A toy robot's eyes are lit from behind and look dark when off. Datum: the head's centre, with front at -y; the head is a ball of about 23 radius.

- Face shell: two oval holes at x ±10.9, z 2.1, which measure 10.6 x 11.8 at y -11.4 and narrow toward the front by 1.5° a side. Fitting is from inside.
- Fixing point: a 4.6 boss at x 0, z -6.7 ends at y -12.6 and takes a 2.3 mm screw from behind.
- Lamp board: 35 x 19, front face at y -11.4, 1.2 thick, held by the same screw. It has a lamp behind each eye and a free 2.2 hole at x 0, z 2.1. The rear shell backs it.
- A thumb pushes an eye with 50 N.
- A child mustn't be able to pull an eye out.
- 100,000 sets a year.

I mould both lenses on one bridge in smoked polycarbonate. That makes one part and one screw instead of two, and PC lets the lamps through while standing a knock.

The bridge is 1.2 thick, which fills the space between boss and board. It lies only between the lenses, though, and by itself it doesn't surely keep an eye in: with plain barrels, a pull of 90 N on one lens, the usual toy test for a part this size, 5.2 from the barrel's inner edge, bends the 8 x 1.2 neck there at 244 MPa, four times what PC bears, and then only the hole's slight taper holds the lens. So each barrel steps out to 12.4 x 13.6 behind the face, from its rim to 0.2 short of the face's inside, which slants round the hole from y -15 on the outer side to y -20.5 beside the nose. The hollow widens with it, so that the wall stays 1.2. This shoulder overlaps the hole's edge by at least 0.9 all round, and 90 N on its 34 mm² is 2.6 MPa. A 2 mm peg through the board's free hole stops the board turning round the single screw.

Each lens is a hollow cup: an oval barrel of 10.4 x 11.6 with 0.1 of play in its hole, and a dome of 9.5 radius in front. The walls are 1.2 throughout, so they cool evenly. The cup leaves room for the lamp. Its rim lies on the board, but for a sliver past the board's rounded corner, so a push passes back through the step: 50 N over the 43 mm² that bear is 1.2 MPa, and it bends the step, where the wall jogs out by 1, at about 6 MPa.

CAD program (CadQuery, mm):

```python
"""Eyes."""

import math
import cadquery as cq

FRONT = "XZ"  # sketches in x and z, heights toward the front
SIDES = (1, -1)
LIMB_DRAFT = 1.5
PIN_DRAFT = 0.6
CLEAR = 2.5
HEAD, HEAD_WALL = (24.6, 23.1), 1.8
EYE_AT, EYE, EYE_BALL = (10.9, 2.1), (5.2, 5.8), 9.5
EYE_STEP, EYE_GAP = 1, 0.2  # the barrel's shoulder behind the face, and its gap to the face's inside
NOSE_AT = (-21.3, -6.7)
EYE_PLATE_Y, EYE_PLATE, EYE_PEG = -12.6, 1.2, 2
LAMP_BOARD = (35, 19, 1.2)
LAMP_BOARD_Y = EYE_PLATE_Y + EYE_PLATE + LAMP_BOARD[2]


def lean(depth, draft):
    return depth * math.tan(math.radians(draft))


def oval(u, v, radii, foot, top, draft=LIMB_DRAFT, wall=0.0):
    """An elliptic prism from height foot to top, narrowing toward top by draft."""
    less = wall + lean(top - foot, draft)
    return (
        cq.Workplane(FRONT, origin=(u, -foot, v))
        .ellipse(radii[0] - wall, radii[1] - wall)
        .workplane(offset=top - foot)
        .ellipse(radii[0] - less, radii[1] - less)
        .loft(ruled=True)
    )


def skull(wall=0.0):
    """An ellipsoid about the ear axis."""
    return (
        cq.Workplane("XY")
        .ellipseArc(HEAD[0] - wall, HEAD[1] - wall, 0, 180, startAtCurrent=False)
        .close()
        .revolve(360, (0, 0, 0), (1, 0, 0))
    )


def eye_axis(side):
    """A plane through the head's centre, square to an eye's line of sight."""
    x, z = EYE_AT
    return cq.Plane((0, 0, 0), normal=(side * x, -math.sqrt(HEAD[1] ** 2 - x * x - z * z), z))


def eye_cups(wall=0.0):
    rear = -EYE_PLATE_Y - EYE_PLATE - bool(wall)
    cups = []
    for side in SIDES:
        centre = eye_axis(side).toWorldCoords((0, 0, HEAD[1] + 0.5 - EYE_BALL))
        ball = cq.Workplane(cq.Plane(centre, (0, 1, 0), (0, 0, 1))).sphere(EYE_BALL - wall)
        barrel = oval(side * EYE_AT[0], EYE_AT[1], EYE, rear, 30, wall=wall)
        front = cq.Workplane(FRONT, origin=(0, centre.y - 2, 0)).rect(60, 60).extrude(31 + centre.y - 2)
        cups.append(barrel.cut(front.cut(ball)))
    return cups


def eye_shoulders(wall=0.0):
    """The barrels' wider part behind the face, which keeps the lenses in. With wall: the room inside."""
    rear = -EYE_PLATE_Y - EYE_PLATE - bool(wall)
    return [
        oval(side * EYE_AT[0], EYE_AT[1], EYE, rear, 30, wall=wall - EYE_STEP).intersect(skull(HEAD_WALL + EYE_GAP + wall))
        for side in SIDES
    ]


def make_eyes():
    """Both lenses on one bridge. Their rims lie on the lamp board, which a peg keeps level."""
    x, z = EYE_AT
    rear = EYE_PLATE_Y + EYE_PLATE
    eyes = cq.Workplane(FRONT, origin=(0, rear, z)).rect(2 * x - 2, 8).extrude(EYE_PLATE)
    eyes = eyes.union(
        cq.Workplane(FRONT, origin=(0, rear, (z + NOSE_AT[1]) / 2))
        .slot2D(z - NOSE_AT[1] + 6, 6, 90)
        .extrude(EYE_PLATE)
    )
    for lens in eye_cups() + eye_shoulders():
        eyes = eyes.union(lens)
    eyes = eyes.union(
        cq.Workplane(FRONT, origin=(0, LAMP_BOARD_Y, z))
        .circle(EYE_PEG / 2)
        .extrude(LAMP_BOARD_Y - rear, taper=-PIN_DRAFT)
    )
    for room in eye_cups(EYE_PLATE) + eye_shoulders(EYE_PLATE):
        eyes = eyes.cut(room)
    return eyes.cut(cq.Workplane(FRONT, origin=(0, 0, NOSE_AT[1])).circle(CLEAR / 2).extrude(20))


result = make_eyes()
```
